The top of a robot's docking cabinet has two rectangular openings, each 60 x 50 mm with corners of 4 mm radius. Each needs a flat closure that keeps dust and drips out and leaves one small way in, normally plugged.

- The cabinet's top is painted steel sheet, 1.5 mm thick and level.
- Each opening's centre is 50 mm from the cabinet's side edge, with the 60 mm side running toward that edge, and 65 mm behind a light strip.
- The plug is a bought snap-in type for a 14 mm hole in sheet of 1 mm, in the middle.
- Nothing is to be drilled beside the opening.
- People put things down on it and wipe over it; it must look flat and have no sharp edge.
- 3,000 a year.

No holes are allowed beside the opening, so the cover is bonded and needs a rim to stick by. At 76 x 66 mm it laps the opening by 8 mm on every side, which gives about 20 cm² of bond. It still ends 12 mm short of the cabinet's edge.

The plug asks for sheet of 1 mm, and that is also thin enough to lie almost flush on the top. DC01 takes the same powder coat as the cabinet, so the two match.

The blank is laser-cut with 5 mm corners and a 14 mm hole in the middle, with no bends. It is small enough to tumble, which takes the sharpness off all edges at once before coating.

The model, in build123d:

```python
"""Port cover."""

import math
from build123d import *

HATCH_T = 1
PORT_SIZE = (76, 66)
PORT_HOLE = 14
X, Y, Z = Vector(1, 0, 0), Vector(0, 1, 0), Vector(0, 0, 1)
ADD = Mode.ADD
CUT = Mode.SUBTRACT


def across(axis, at):
    """The sketch plane square to an axis: its coordinates are (y, z), (x, z) or (x, y)."""
    return {"x": Plane.YZ.offset(at), "y": Plane.XZ.offset(-at), "z": Plane.XY.offset(at)}[axis]


def outline(corners):
    """A face through corners (u, v) or (u, v, radius)."""
    points, runs = [Vector(c[0], c[1]) for c in corners], []
    for k, (corner, p) in enumerate(zip(corners, points)):
        if len(corner) < 3 or not corner[2]:
            runs.append([p])
            continue
        a, b = (points[k - 1] - p).normalized(), (points[(k + 1) % len(points)] - p).normalized()
        half, r = math.acos(a.dot(b)) / 2, corner[2]
        runs.append([p + a * (r / math.tan(half)), p + (a + b).normalized() * (r / math.sin(half) - r), p + b * (r / math.tan(half))])
    edges = []
    for run, after in zip(runs, runs[1:] + runs[:1]):
        if len(run) == 3:
            edges.append(Edge.make_three_point_arc(*run))
        if (after[0] - run[-1]).length > 1e-6:
            edges.append(Edge.make_line(run[-1], after[0]))
    face = Face(Wire(edges))
    return face if face.normal_at().Z > 0 else -face


def oblong(us, vs, r=0):
    """The corners of a rectangle, rounded by r."""
    return [(us[0], vs[0], r), (us[1], vs[0], r), (us[1], vs[1], r), (us[0], vs[1], r)]


def about(u, v, w, h, r=0):
    return oblong((u - w / 2, u + w / 2), (v - h / 2, v + h / 2), r)


def prism(axis, corners, span, mode=ADD):
    """Sketches an outline square to an axis, and extrudes it over a span of that axis."""
    with BuildSketch(across(axis, span[0])) as sketch:
        add(outline(corners))
    extrude(sketch.sketch, amount=abs(span[1] - span[0]), dir={"x": X, "y": Y, "z": Z}[axis] * (span[1] - span[0]), mode=mode)


def rods(d, starts, way, length, mode=ADD):
    """Round bosses or pins from each start along a way."""
    with Locations(*[Plane(start, z_dir=way) for start in starts]):
        Cylinder(d / 2, length, align=(Align.CENTER, Align.CENTER, Align.MIN), mode=mode)


def holes(d, starts, way, depth):
    rods(d, starts, way, depth, CUT)


with BuildPart() as p:
    prism("z", about(0, 0, *PORT_SIZE, 5), (0, HATCH_T))
    holes(PORT_HOLE, [(0, 0, 0)], Z, HATCH_T)

result = p.part
```
